- Drives the slewing ring that turns a loaded rack on a warehouse robot.
- Ring: 144 external teeth, module 2.5, 20° pressure angle, axis 210 mm from the pinion's.
- Shaft: 16 mm, 21.5 mm long above its shoulder, with a 5 x 5 key 18 mm long and an M5 thread in the end for a screw and washer.
- Heights from the shoulder: the ring's teeth run from 2 to 30 mm, and a turning disc passes at 30 mm.
- Torque at the ring: 180 N m rated, 360 N m peak, both ways, with frequent starts.
- Small backlash wanted, but never a tight mesh.
- 1,000 a year. Dry indoor air, behind a cover.

The centre distance fixes the teeth: 2 × 210 / 2.5 = 168 in all, less 144 leaves 24, a ratio of 6.

Peak tooth force is 360 / 0.18 = 2,000 N. The pinion is 22 mm wide, so 20 mm of it meets the ring. With a form factor of 0.34, bending is 2,000 / (20 × 2.5 × 0.34) = 118 MPa, low for hardened 42CrMo4. The extra 0.5 mm beyond the shaft's end lets the washer clamp the pinion and not the shaft. 8 mm remain above for washer and screw head.

Each tooth is thinned by 0.15 mm. That keeps the mesh free as long as errors in axis distance and run-out together bring the gears less than 0.15 / (2 × tan 20°) = 0.206 mm too close, so their tolerances must add up to less than that.

The blank is turned, the 5 mm keyway broached, the teeth hobbed, and the gear hardened. The bore is ground last, to bring it back to size on the 16 mm shaft. A 0.5 mm chamfer at its lower end clears the shoulder's corner.

The model, in FreeCAD:

```python
"""Pinion."""

import FreeCAD as App
import Part
from FreeCAD import Vector
from math import acos, cos, degrees, pi, radians, sin, tan


def polar(radius, angle):
    return Vector(radius * cos(radians(angle)), radius * sin(radians(angle)), 0)


SIDES = (1, -1)  # left, right
MODULE = 2.5
PINION_TEETH = 24
BACKLASH = 0.15
PINION_W = 22
PINION_BORE, KEY_W, KEYWAY_TO = 16, 5, 10.3  # DIN 6885 keyway


def rims(part, diameter, *heights):
    """The round edges of that diameter at those heights."""
    return [e for e in part.Edges if isinstance(e.Curve, Part.Circle)
            and abs(2 * e.Curve.Radius - diameter) < 0.001
            and any(abs(e.Curve.Center.z - z) < 0.001 for z in heights)]


def gear(teeth):
    """Involute teeth of 20 degrees, the first on +x."""
    pitch = MODULE * teeth / 2
    base, root, tip = pitch * cos(radians(20)), pitch - 1.25 * MODULE, pitch + MODULE
    involute = lambda r: tan(acos(base / r)) - acos(base / r)
    half = lambda r: degrees((pi * MODULE / 2 - BACKLASH) / (2 * pitch) + involute(pitch) - involute(max(r, base)))
    foot = max(base, root)
    radii = [foot + (tip - foot) * f for f in (0, 0.1, 0.3, 0.6, 1)]
    edges = []
    for k in range(teeth):
        at, following = k * 360 / teeth, (k + 1) * 360 / teeth
        for side in SIDES:
            flank = Part.BSplineCurve()
            flank.interpolate([polar(r, at + side * half(r)) for r in radii])
            edges.append(flank.toShape())
            if root < base:
                edges.append(Part.LineSegment(polar(root, at + side * half(root)),
                                              polar(base, at + side * half(base))).toShape())
        edges.append(Part.Arc(polar(tip, at - half(tip)), polar(tip, at), polar(tip, at + half(tip))).toShape())
        edges.append(Part.Arc(polar(root, at + half(root)), polar(root, (at + following) / 2),
                              polar(root, following - half(root))).toShape())
    return Part.Face(Part.Wire(Part.sortEdges(edges)[0]))


pinion = gear(PINION_TEETH).extrude(Vector(0, 0, PINION_W))
pinion = pinion.cut(Part.makeCylinder(PINION_BORE / 2, PINION_W))
pinion = pinion.makeChamfer(0.5, rims(pinion, PINION_BORE, 0))
pinion = pinion.cut(Part.makeBox(KEYWAY_TO, KEY_W, PINION_W, Vector(0, -KEY_W / 2, 0)))

result = pinion
Part.show(result)
```
